The lid's gas spring stands on the thin floor of a sheet steel cabinet, near its right side. The floor needs reinforcement from below. Positions are in mm from the centre of the gas spring's anchor, x to the right and y to the rear.

- Floor: 2 mm steel sheet, 23 mm above the bench
- Plinth: upright steel strip along the floor's edge, inner face at x = 35
- Anchor: 6 × 20 mm foot on top of the floor, held by two M3 × 12 screws from below at (0, ±6.5), which need 5 mm of thread in it
- Rubber foot: 32 mm across, centred at (−14, 28), against the floor's underside
- Load: 310 N downwards, each time the lid is closed
- 300 a year

The spring's 310 N lands 35 mm from the plinth. Taken as a cantilever 75 mm wide, the 2 mm floor alone would see 310 × 35 / (75 × 2² / 6) = 217 MPa, about where mild sheet yields. A 5 mm plate brings this down to 310 × 35 / (75 × 5² / 6) = 35 MPa.

Thicker plate would cost thread: 12 − 2 − 5 leaves exactly the 5 mm the anchor needs.

The plate is laser cut from S235, which welds readily to the floor. It measures 65 × 75 mm. Its outer edge is straight, with square corners, and reaches the plinth, so that no strip of bare floor has to carry the bending.

The rear inner corner is cut away round the rubber foot, with at least 2 mm of clearance. Two 3.4 mm holes pass the anchor's screws.

The part in CadQuery (millimetres):

```python
"""Strut pad. The anchor's centre is at x = 199, y = 0 here; z = 0 is the pad's underside."""

import cadquery as cq

SIDE = 237.5
SKIN, PLATE = 1.5, 2
LOOP_SCREWS = (-6.5, 6.5)
STRUT_X = 199
STRUT_PAD = 5

inner, outer = STRUT_X - 30, SIDE - SKIN - PLATE

result = (
    cq.Workplane("XY")
    .polyline([
        (inner, -40), (outer, -40), (outer, 35), (STRUT_X + 4, 35),
        (STRUT_X + 4, 18), (STRUT_X - 6, 10), (inner, 10),
    ])
    .close()
    .extrude(STRUT_PAD)
    .edges("|Z and <X")
    .fillet(4)
    .edges(cq.selectors.NearestToPointSelector((STRUT_X + 4, 35, STRUT_PAD / 2)))
    .fillet(4)
    .faces(">Z")
    .workplane(origin=(STRUT_X, 0, 0))
    .pushPoints([(0, y) for y in LOOP_SCREWS])
    .hole(3.4)
)
```
